Needed: a seal between a vacuum's dirt bin and its lift-off lid, 10,000 a year. Air leaking in here is suction lost at the floor.

The bin's rim is a flat ring, 204.6 x 90.0 mm outside and 2.2 mm wide, with outer corners of about 8 mm radius. The lid has a tongue, 3 mm long, that reaches into the bin. The tongue measures 200.0 x 84.8 mm, with 5.9 mm corners, and leaves a flat land on the lid round it, 2.4 mm wide at the ends and rear and 3.2 mm in front. At the rim it has 0.1 mm of room inside the bin's wall at the ends and rear and 0.6 mm in front, where the wall leans in and leaves 0.1 mm at the tongue's tip.

When the lid is on, land and rim are 1.4 mm apart. Only two light plastic clips hold it, one at each short end, so the seal must not push hard. Suction draws the lid down while the machine runs.

Cleaners open the lid every day, and the seal has to stay with it. Expect fine dust and an occasional wipe with a damp cloth.

With clips only at the ends, a hard rubber ring would bow the lid up along its long sides. Soft foam seals at a much lower force, so I cut the ring from self-adhesive foam sheet. It must be a soft closed-cell foam, such as EPDM: open cells, squeezed this little, would let air through and take up dust and water. The adhesive holds it to the lid.

The sheet is 2 mm thick. In the 1.4 mm gap it is squeezed by 0.6 mm, or 30%. Thicker foam would press harder on the clips, and a 1.4 mm sheet would not seal at all.

The opening is 200.1 x 85.0 mm, so the ring slips over the tongue and is centred by it while it is stuck down. Outside it measures 204.9 x 90.6 mm. That makes a web of 2.4 mm at the ends and rear and 3.2 mm in front, enough to cover the whole rim.

A steel-rule die cuts both outlines in one stroke. Between the clips the lid can still lift a little at rest, and the suction has to close it.

CAD program (CadQuery, mm):

```python
"""Lid gasket, unsqueezed, flat on z = 0. The front is -y.

Its outlines are worked out from the well in the vacuum that the bin stands in,
so x and y are the vacuum's, and the ring's middle lies at y = -21.
"""

import math
import cadquery as cq

DEEP = 0.6
WALL = 3.2
UNDER = 8
FLOOR = UNDER + WALL
WEDGE, WELL_X, WELL_Y, WELL_T = 15, 103.8, (-35, 25.5), 2  # the bin well at the floor; its front leans by the wedge angle
BIN_GAP = 0.8
BIN_T = 2.2
BIN_TOP = 139
LID_SEAL = 2
LID_TONGUE = 3
BIN_IN = WELL_T + BIN_GAP


def lean(height, angle=DEEP):
    return height * math.tan(math.radians(angle))


def rect(x0, x1, y0, y1, r):
    return (
        cq.Sketch()
        .push([((x0 + x1) / 2, (y0 + y1) / 2)])
        .rect(x1 - x0, y1 - y0)
        .reset()
        .vertices()
        .fillet(r)
        .reset()
    )


def wedge_y(inset, z):
    """Front face of the well, or of what lies inset in it, at a height."""
    return WELL_Y[0] - lean(z - FLOOR, WEDGE) + inset / math.cos(math.radians(WEDGE))


def wedge_back(inset, z):
    return WELL_Y[1] - inset + lean(z - FLOOR)


def wedge_plan(inset, z):
    x = WELL_X - inset + lean(z - FLOOR)
    return rect(-x, x, wedge_y(inset, z), wedge_back(inset, z), 11 - inset)


def lid_gasket_plans():
    return wedge_plan(BIN_IN - 0.1, BIN_TOP), wedge_plan(BIN_IN + BIN_T + 0.05, BIN_TOP - LID_TONGUE)


outside, inside = lid_gasket_plans()
seal = (
    cq.Workplane("XY")
    .placeSketch(outside)
    .extrude(LID_SEAL)
    .cut(cq.Workplane("XY").placeSketch(inside).extrude(LID_SEAL))
)

result = seal
```
